- Job: carries one level thruster of an inspection ROV out from the side of its frame plate.
- Datum: the foremost of the plate's three M5 threads. X runs ahead, Y outboard from the plate's face, Z up.
- Frame plate: threads at X = 0, −33 and −63, all at Z = 0.
- Motor mount: a flat facing down at Z = 5, with M4 threads at X 85.0, Y 89.0 and X 76.6, Y 94.5. The shaft runs along that pair, 33° to the plate, at Z = 26.5.
- Keep clear of a 120 mm duct, which starts 16 mm ahead of the first M4 thread along the shaft.
- Load: 59 N of thrust either way; 270 N along the shaft when it hits a wall.
- Fresh and salt water.
- 600 a year, four per vehicle. Two corners are mirror images of the other two.

A wall strike bends this arm far more than thrust does, so 270 N sets the section. I mill it from 10 mm plate in 6061-T6, black anodised.

The neck beside the root is about 25 mm wide. The load passes 97 mm from it, which gives 26 N m and 25 MPa. The shaft's height over the plate twists it with 7 N m, about 11 MPa in shear. Both together are far below yield.

The foremost M5 screw goes through 24 mm of solid root and holds the arm. A 10 mm ear runs back along the plate to the other two screws and steadies it. The head is 24 mm wide under the mount and stays 9 mm behind the duct.

The plate's screw holes lie at half the thickness, and the mount's go straight through. The same piece turned over therefore fits the mirrored corners, and one program and one drill jig serve all four.

CAD program (build123d, mm):

```python
"""Strut, drawn where it stands at the starboard bow: x runs aft, y outboard, and z up from its underside. The brief's datum lies at (-185, 70, 5)."""

import math
from build123d import *

CLEARANCE = {2: 2.4, 3: 3.4, 4: 4.5, 5: 5.5, 6: 6.6}
FRAME_Y, FRAME_T = 64, 6
FRAME_OUT = FRAME_Y + FRAME_T
THRUST_Y, THRUST_Z, TOE = 122, 132, 33
EXIT_X = {-1: -327, 1: 280}
MOUNT_SCREW_Z = (-68, -78)
STRUT_T, STRUT_EAR = 10, 10
STRUT_ROOT_X, STRUT_SCREW_X, ROOT_SCREW_X, ROOT_SCREW_GRIP = (-204, -166), (-152, -122), -185, 24  # at the bow


def sin(degrees):
    return math.sin(math.radians(degrees))


def cos(degrees):
    return math.cos(math.radians(degrees))


def tan(degrees):
    return math.tan(math.radians(degrees))


def corners(points):
    """A closed chain through points (u, v) or (u, v, r): r > 0 rounds that corner, r < 0 chamfers it. Gives (entry, middle of the arc or None, exit) for each."""
    chain = []
    for before, here, after in zip(points[-1:] + points[:-1], points, points[1:] + points[:1]):
        corner, r = Vector(*here[:2]), here[2] if len(here) > 2 else 0
        back, on = (Vector(*before[:2]) - corner).normalized(), (Vector(*after[:2]) - corner).normalized()
        half = back.get_angle(on) / 2
        run = r / tan(half) if r > 0 else -r
        middle = corner + (back + on).normalized() * (r / sin(half) - r) if r > 0 else None
        chain.append((corner + back * run, middle, corner + on * run))
    return chain


def outline(points, plane=Plane.XY):
    """The face inside corners(points), on a plane."""
    clockwise = sum(p[0] * q[1] - p[1] * q[0] for p, q in zip(points, points[1:] + points[:1])) < 0
    chain, edges = corners(points[::-1] if clockwise else points), []
    for (start, middle, end), (following, _, _) in zip(chain, chain[1:] + chain[:1]):
        if middle is not None:
            edges.append(Edge.make_three_point_arc(start, middle, end))
        elif (end - start).length > 1e-6:
            edges.append(Edge.make_line(start, end))
        if (following - end).length > 1e-6:
            edges.append(Edge.make_line(end, following))
    return plane * Face(Wire(edges))


def facing(point, direction):
    """The place at point whose z looks along direction."""
    return Plane(origin=tuple(point), z_dir=tuple(direction)).location


DOWN = (Align.CENTER, Align.CENTER, Align.MAX)


def bore(d, depth):
    """A plain hole down from each current place."""
    Cylinder(d / 2, depth, align=DOWN, mode=Mode.SUBTRACT)


def level_thruster(end, side):
    """The thruster's frame: its origin is the middle of the duct's exit, z runs along the shaft toward that exit, and y looks inboard."""
    return Plane(origin=(EXIT_X[end], side * THRUST_Y, THRUST_Z), x_dir=(0, 0, end * side), z_dir=(end * cos(TOE), -side * sin(TOE), 0)).location


def at(place, x=0, y=0, z=0):
    """A point of that place's frame, in the vehicle's."""
    return tuple((place * Pos(x, y, z)).position)


def strut_blank():
    """In the place of the starboard bow thruster's strut. Its root is bolted through, so that the ear only steadies it."""
    place, (front, back), seat = level_thruster(-1, 1), STRUT_ROOT_X, FRAME_OUT + ROOT_SCREW_GRIP
    head = [at(place, y=y, z=z)[:2] for y, z in ((30, -61), (-10, -61), (-10, -85), (20, -85))]
    ear, notch = STRUT_SCREW_X[1] + 8, ROOT_SCREW_X - 10
    return outline([(front, FRAME_OUT), (*head[0], 20), (*head[1], 6), (*head[2], 6), (*head[3], 20), (notch, seat + 15, 3), (notch, seat, 5.5), (ROOT_SCREW_X + 6, seat, 2), (back, FRAME_OUT + STRUT_EAR, 6),
                    (ear, FRAME_OUT + STRUT_EAR, 2), (ear, FRAME_OUT)])


def strut_holes():
    return [at(level_thruster(-1, 1), z=z)[:2] for z in MOUNT_SCREW_Z]


with BuildPart() as strut:
    extrude(strut_blank(), amount=STRUT_T)
    with Locations(*((x, y, STRUT_T) for x, y in strut_holes())):
        bore(CLEARANCE[4], STRUT_T)
    with Locations(*(facing((x, FRAME_OUT + STRUT_EAR, STRUT_T / 2), (0, 1, 0)) for x in STRUT_SCREW_X)):
        bore(CLEARANCE[5], STRUT_EAR)
    with Locations(facing((ROOT_SCREW_X, FRAME_OUT + ROOT_SCREW_GRIP, STRUT_T / 2), (0, 1, 0))):
        bore(CLEARANCE[5], ROOT_SCREW_GRIP)

result = strut.part
```
